The lower half of a tilting camera head holds a servo and turns with it by 90 degrees up and down. Measure from the middle of the tilt axis, x along it, y forward and z up. Two brackets, which part at z = 0, have their inner faces at x = ±17.1 and bores of 7.65 mm with a 0.3 mm chamfer at the mouth; a fixed shelf stands 13.1 mm behind the axis and reaches from z = -6.4 to at most 8.6. The servo measures 14.4 mm in x, lies from y = -4.1 to 11.9 and is 8.2 mm high about the axis. Its fixed shaft, 4.9 mm across, leaves through the right bracket, and seven thin wires leave through the left. The upper half meets this one at z = 0, with bosses for 1.4 mm thread-forming screws at x = ±5.5, y = -7.6. In front, a square cap of 31 mm with cut corners and 1.1 mm walls starts at y = 12. The servo gives up to 20 N mm. Yearly need: 50,000, from moulds without side cores.

The head has to turn close to a shelf, so its back is a drum about the tilt axis. A radius of 12.5 mm leaves 0.6 mm to the shelf. ABS with 1 mm walls is stiff enough for 20 N mm, and an open half shell leaves a straight mould.

Half trunnions of 7.4 mm run in the brackets' bores with 0.25 mm of play and reach x = ±19.4. A 0.5 mm radius at their roots avoids a sharp notch. Small collars stand 0.25 mm off the brackets and keep the drum's ends from rubbing. A 5.2 mm channel through both trunnions clears the fixed shaft on the right and passes the wires on the left.

Crossed ribs, 0.9 mm thick, form a pocket whose floor lies 0.02 mm under the servo, so its torque goes into the housing.

Two wells from below take screw heads on a 1 mm floor, under the upper half's bosses. In front, a back plate closes the square cap and a low spigot centres it.

CAD program (build123d, mm):

```python
"""Camera bottom."""

import math
from build123d import *

WALL = 1.1
RIB = 1.0
DRAFT = 0.7
ROUND = 0.5
SEAM = 33  # only half_space's default height; this part's halves meet at z = 0
DOWN = -1
CLEAR = 1.6
HEAD_ROOM = 3.1
EAR_X = 17.1
BARREL_R = 12.5
BARREL_HALF = 16.5
BARREL_EDGE = 4.5
NECK_R = 11.3
FACE_HALF = 15.5
FACE_CORNER = 4.3
HEAD_BACK = 9.8
FACE_BACK = 12
TRUNNION_D, TRUNNION_END, TILT_SHAFT_D = 7.4, 19.4, 4.8
SERVO_HALF = 7.2
SERVO_W = 8.2
CAMERA_SCREWS = [(5.5, -7.6), (-5.5, -7.6)]


def slope(degrees):
    return math.tan(math.radians(degrees))


def outline(corners, inset=0.0):
    """A closed wire through corners (x, y) or (x, y, radius), moved inward by inset."""
    if sum(a[0] * b[1] - a[1] * b[0] for a, b in zip(corners, corners[1:] + corners[:1])) < 0:
        corners = corners[::-1]
    points, bends, edges = [Vector(c[0], c[1]) for c in corners], [], []
    for k, point in enumerate(points):
        a, b = (point - points[k - 1]).normalized(), (points[(k + 1) % len(points)] - point).normalized()
        turn = a.cross(b).Z
        point += Vector(-a.Y - b.Y, a.X + b.X) * (inset / (1 + a.dot(b)))
        if len(corners[k]) > 2 and corners[k][2]:
            radius = max(corners[k][2] - math.copysign(1, turn) * inset, 0.15)
            cut = radius * abs(turn) / (1 + a.dot(b))
            centre = point - a * cut + Vector(-a.Y, a.X) * math.copysign(radius, turn)
            bends.append((point - a * cut, centre + (point - centre).normalized() * radius, point + b * cut))
        else:
            bends.append((point,))
    for bend, following in zip(bends, bends[1:] + bends[:1]):
        if len(bend) > 1:
            edges.append(Edge.make_three_point_arc(*bend))
        edges.append(Edge.make_line(bend[-1], following[0]))
    return Wire(edges)


def oblong(x0, x1, y0, y1, r=0.0):
    return [(x0, y0, r), (x1, y0, r), (x1, y1, r), (x0, y1, r)]


def both_sides(half):
    """An outline from its half on +x."""
    return half + [(-c[0], *c[1:]) for c in half[::-1]]


def stack(corners, levels, at=Plane.XY):
    """One outline at several levels (height, inset), joined by straight walls."""
    return Solid.make_loft([at.location * Pos(0, 0, z) * outline(corners, inset) for z, inset in levels], ruled=True)


def prism(corners, z0, z1, draft=DRAFT, inset=0.0, at=Plane.XY):
    """The outline holds at z0 and leans in toward z1."""
    return stack(corners, [(z0, inset), (z1, inset + slope(draft) * abs(z1 - z0))], at)


def pin(x, y, d, z0, z1, draft=DRAFT, at=Plane.XY):
    """A round boss or core pin: d across at z0, leaning in toward z1."""
    base = Plane(at.from_local_coords((x, y, z0)), x_dir=at.x_dir, z_dir=at.z_dir * math.copysign(1, z1 - z0))
    if not draft:
        return Solid.make_cylinder(d / 2, abs(z1 - z0), base)
    return Solid.make_cone(d / 2, d / 2 - slope(draft) * abs(z1 - z0), abs(z1 - z0), base)


def turned(profile, at=Plane.XY):
    """A profile of (radius, height) or (radius, height, corner radius), turned about z."""
    return at.location * Solid.revolve(Plane.XZ * Face(outline(profile)), 360, Axis.Z)


RIDGE = 1


def creases(shape, kind, where=lambda middle: True):
    """Its sharp edges of one kind. The ridges of a room are the inside corners of the walls round it."""
    normals, found = {}, []
    for face in shape.faces():
        for edge in face.edges().filter_by(lambda e: e.length > 0.01):
            normal = face.normal_at(edge @ 0.5)
            if edge in normals and kind * normal.cross(normals[edge]).dot(edge % 0.5) > 0.5 and where(edge @ 0.5):
                found.append(edge)
            normals[edge] = normal
    return found


def rounded(solid, kind=RIDGE, where=lambda middle: True, radius=ROUND):
    return solid.fillet(radius, creases(solid, kind, where))


def blunter(corners, radius):
    """The same outline, with no corner tighter than radius."""
    return [(x, y, max(r, radius)) for x, y, r in corners]


def half_space(side, z=SEAM, reach=200):
    return Solid.make_box(2 * reach, 2 * reach, reach, Plane((-reach, -reach, z if side > 0 else z - reach)))


ALONG_Y = Plane((0, 0, 0), x_dir=(-1, 0, 0), z_dir=(0, 1, 0))
FACE = both_sides([(FACE_HALF - FACE_CORNER, -FACE_HALF, 1.5), (FACE_HALF, FACE_CORNER - FACE_HALF, 1.5), (FACE_HALF, FACE_HALF - FACE_CORNER, 1.5), (FACE_HALF - FACE_CORNER, FACE_HALF, 1.5)])
FACE_INSIDE = blunter(FACE, 3.6)  # the cap's room and the spigot in it
AROUND_X = Plane((0, 0, 0), x_dir=(0, 1, 0), z_dir=(1, 0, 0))


def barrel(inset):
    """The drum and the neck ahead of it."""
    drum = turned([(0, -BARREL_HALF - 0.2 + inset), (BARREL_R - inset, -BARREL_HALF + 0.3 + inset, BARREL_EDGE - inset),
                   (BARREL_R - inset, BARREL_HALF - 0.3 - inset, BARREL_EDGE - inset), (0, BARREL_HALF + 0.2 - inset)], AROUND_X)
    return drum.fuse(pin(0, 0, 2 * (NECK_R - inset), 1 + inset, FACE_BACK - 1 + 3 * inset, 0, ALONG_Y))


def camera_half(side, ribs):
    """Drum, neck, the face's back plate and half of each trunnion. Crossed ribs shut the servo in."""
    far = side * FACE_HALF
    ribs = ribs + [prism(oblong(-0.45, 0.45, -BARREL_R, HEAD_BACK), 0, far, -0.6), prism(oblong(-BARREL_HALF, BARREL_HALF, 4.5, 5.4), 0, far, -0.6)]
    pockets = [prism(oblong(-SERVO_HALF - 0.05, SERVO_HALF + 0.05, -SERVO_W / 2 - 0.05, FACE_BACK + 1), side * (SERVO_W / 2 + 0.02), -side, -0.6),
               prism(oblong(-12.5, -SERVO_HALF - 1.2, 4, 6), side * 2, -side, -1)]
    with BuildPart() as room:
        add(barrel(RIB))
        add([*ribs, half_space(-side, 0)], mode=Mode.SUBTRACT)
        add([rounded(part, RIDGE, lambda p: side * p.Z > 0.1 and p.Y < FACE_BACK, ROUND) for part in room.solids()], mode=Mode.REPLACE)
        add(pockets[0] & barrel(RIB + 0.1))
    with BuildPart() as half:
        add(barrel(0))
        plate = stack(FACE, [(HEAD_BACK - 0.3, 2.6), (FACE_BACK - 0.5, 0.01), (FACE_BACK + 0.3, 0.01)], ALONG_Y)
        spigot = stack(FACE_INSIDE, [(FACE_BACK - 0.8, WALL + 0.1), (FACE_BACK + 1.2, WALL + 0.1)], ALONG_Y)
        add(plate & prism(oblong(0.03 - FACE_HALF, FACE_HALF - 0.03, HEAD_BACK, FACE_BACK), -side, far + side, 0.6))
        add(spigot & prism(oblong(WALL + 0.12 - FACE_HALF, FACE_HALF - WALL - 0.12, HEAD_BACK + 1, FACE_BACK + 0.9), -side, far + side, 0.6))
        for sx in (1, -1):
            add(turned([(0, sx * (BARREL_HALF - 1)), (4.8, sx * (BARREL_HALF - 1)), (4.8, sx * (EAR_X - 0.25)), (TRUNNION_D / 2, sx * (EAR_X - 0.15), ROUND), (TRUNNION_D / 2, sx * (TRUNNION_END - 0.3)),
                        (TRUNNION_D / 2 - 0.3, sx * TRUNNION_END), (0, sx * (TRUNNION_END + 0.1))], AROUND_X))
        add([room.part, pockets[1], pin(0, 0, TILT_SHAFT_D + 0.4, -22, 22, 0, AROUND_X), half_space(-side, 0)], mode=Mode.SUBTRACT)
    return half.part


def camera_wells():
    return [pin(x, y, HEAD_ROOM, -RIB, -BARREL_R - 1, -0.6) for x, y in CAMERA_SCREWS]


with BuildPart() as bottom:
    add(camera_half(DOWN, [pin(x, y, HEAD_ROOM + 2 * RIB, 0, -BARREL_R, -0.6) for x, y in CAMERA_SCREWS]))
    add(camera_wells() + [pin(x, y, CLEAR, -2, 1, 0) for x, y in CAMERA_SCREWS], mode=Mode.SUBTRACT)

result = bottom.part
```
